Each of a dispensing robot's three axes finds home when this part, riding on the moving carrier, interrupts a slotted optical sensor; 1,200 are needed a year. Measured from the light ray and the sensor's seat, the slot is 5 mm wide, its floor is 3 mm up and the ray 7.5 mm up, and the sensor's body reaches 3.5 mm to either side of the ray along the travel. At home the carrier's face stands 13 mm before the ray, with M3 threads 4 mm up, 6.5 and 12.5 mm to one side of the slot's centre; the ray must be cut 2 mm before home, and the carrier can overrun by 6 mm at 500 mm/s without anything striking the sensor.

An opaque blade that keeps its shape is all the sensor needs, so this is 1 mm stainless 304, laser cut and folded once. It needs no coating.

The blade reaches 15 mm from the carrier's face, 2 mm past the ray at home. In the 5 mm slot it has 2 mm on each side, enough for loose screw holes. It rises to 9.5 mm, 2 mm above the ray. Its lower edge is cut back to 3.8 mm, so it passes 0.8 mm over the slot's floor.

The foot turns sideways and lies flat on the carrier under two button-head screws; two stop it from turning. Foot and heads together are 2.65 mm thick, which leaves 13 - 3.5 - 2.65 = 6.85 mm to the sensor. The blade keeps its full depth for the first 3 mm from the carrier's face, and the step there comes nearest to the sensor's base: 13 - 3.5 - 3 = 6.5 mm, still more than the 6 mm overrun. The inside bend radius equals the sheet's thickness.

The model, in CadQuery:

```python
"""Flag. x = 0 is the slot's centre, y runs along the travel from the carrier's face (at home the light ray is at y = 13), and z rises from the sensor's seat."""

import cadquery as cq

CLEAR = {2: 2.4, 3: 3.4, 4: 4.5, 6: 6.6}
SENSOR_T = 3
SENSOR_RAY_Z = 7.5
FLAG_T = 1
FLAG_Z = 4
FLAG_FOOT = 16
FLAG_BLADE = 15
FLAG_HOLES = (6.5, 12.5)
FLAG_SPAN = (1, SENSOR_RAY_Z + 2)

# An L with a rounded bend, foot along x and blade along y
flag = (
    cq.Workplane("XY", origin=(0, 0, FLAG_SPAN[0]))
    .moveTo(1.5 * FLAG_T, 0)
    .lineTo(FLAG_FOOT, 0)
    .lineTo(FLAG_FOOT, FLAG_T)
    .lineTo(1.5 * FLAG_T, FLAG_T)
    .tangentArcPoint((FLAG_T / 2, 2 * FLAG_T), relative=False)
    .lineTo(FLAG_T / 2, FLAG_BLADE)
    .lineTo(-FLAG_T / 2, FLAG_BLADE)
    .lineTo(-FLAG_T / 2, 2 * FLAG_T)
    .tangentArcPoint((1.5 * FLAG_T, 0), relative=False)
    .close()
    .extrude(FLAG_SPAN[1] - FLAG_SPAN[0])
)

# Room for the sensor under the blade
flag = flag.cut(
    cq.Workplane("XY", origin=(0, 3 * FLAG_T, 0))
    .box(FLAG_T, FLAG_BLADE - 3 * FLAG_T, SENSOR_T + 0.8, centered=(True, False, False))
)

# Screw holes through the foot
flag = (
    flag.copyWorkplane(cq.Workplane("XZ"))
    .pushPoints([(x, FLAG_Z) for x in FLAG_HOLES])
    .hole(CLEAR[3], FLAG_T)
)

result = flag
```
